This part joins a plywood rover wheel to its axle. Take the wheel's inner face as zero: the wheel is 18 mm thick, has a 20 mm bore and is held by four M5 screws on a 40 mm circle, driven from outside. The axle is 11.96 mm in diameter and ends 8 mm outboard of zero, with a flat for a set screw centred 12.5 mm inboard; the bearing's rotating ring begins 21 mm inboard. One wheel may have to take the full 9 N m peak torque. Eight a year, exposed to sand and dew.

The wheel wants a broad face and the axle a long bore, so this is a flanged sleeve, turned from 6061-T6 bar and then drilled and tapped in a jig.

The flange is 52 mm across and 6 mm thick. Its four holes are tapped, so no nuts are needed behind the wheel. At 9 N m each screw carries 9 / (4 × 0.02) = 112 N. A pilot of 19.8 mm, 8 mm long, centres the wheel so that the screws need not.

Inboard the barrel is 26 mm in diameter, which leaves a 7 mm wall for the thread of an M6 set screw over the axle's flat. It ends 19 mm from the wheel face, 2 mm clear of the bearing ring. Bore, pilot and flange face are cut in one set-up, so the wheel runs true to the axle.

The part in build123d (millimetres):

```python
"""Hub. The wheel lies on z = 0, round the pilot"""

from math import cos, radians, sin
from build123d import *

WHEEL_Y = 140
AXLE_BORE = 12
HUB_D, HUB_LONG, HUB_FLANGE_D, HUB_FLANGE, HUB_PILOT_D, HUB_PILOT, HUB_CIRCLE = 26, 13, 52, 6, 19.8, 8, 40
CHAMFER = 0.5
HUB_SCREW_Y = WHEEL_Y - HUB_FLANGE - HUB_LONG / 2
LOW = (Align.CENTER, Align.CENTER, Align.MIN)
HIGH = (Align.CENTER, Align.CENTER, Align.MAX)


def polar(radius, angle, centre=(0, 0)):
    return (centre[0] + radius * cos(radians(angle)), centre[1] + radius * sin(radians(angle)))


def holes(spots, d, plane=Plane.XY):
    """Circles to cut through a piece."""
    with BuildSketch(plane) as circles:
        with Locations(*spots):
            Circle(d / 2)
    return circles.sketch


HUB_BOLTS = [polar(HUB_CIRCLE / 2, 45 + 90 * k) for k in range(4)]

with BuildPart() as hub:
    Cylinder(HUB_PILOT_D / 2, HUB_PILOT, align=LOW)
    Cylinder(HUB_FLANGE_D / 2, HUB_FLANGE, align=HIGH)
    Cylinder(HUB_D / 2, HUB_FLANGE + HUB_LONG, align=HIGH)
    Hole(AXLE_BORE / 2)
    rims = hub.edges().filter_by(GeomType.CIRCLE)
    chamfer(rims.group_by(Axis.Z)[0] + rims.group_by(Axis.Z)[-1] + rims.group_by(SortBy.RADIUS)[-1], CHAMFER)
    with Locations(*HUB_BOLTS):
        Hole(5 / 2)
    extrude(holes([(0, HUB_SCREW_Y - WHEEL_Y)], 6, Plane.YZ), HUB_D / 2, mode=Mode.SUBTRACT)

result = hub.part
```
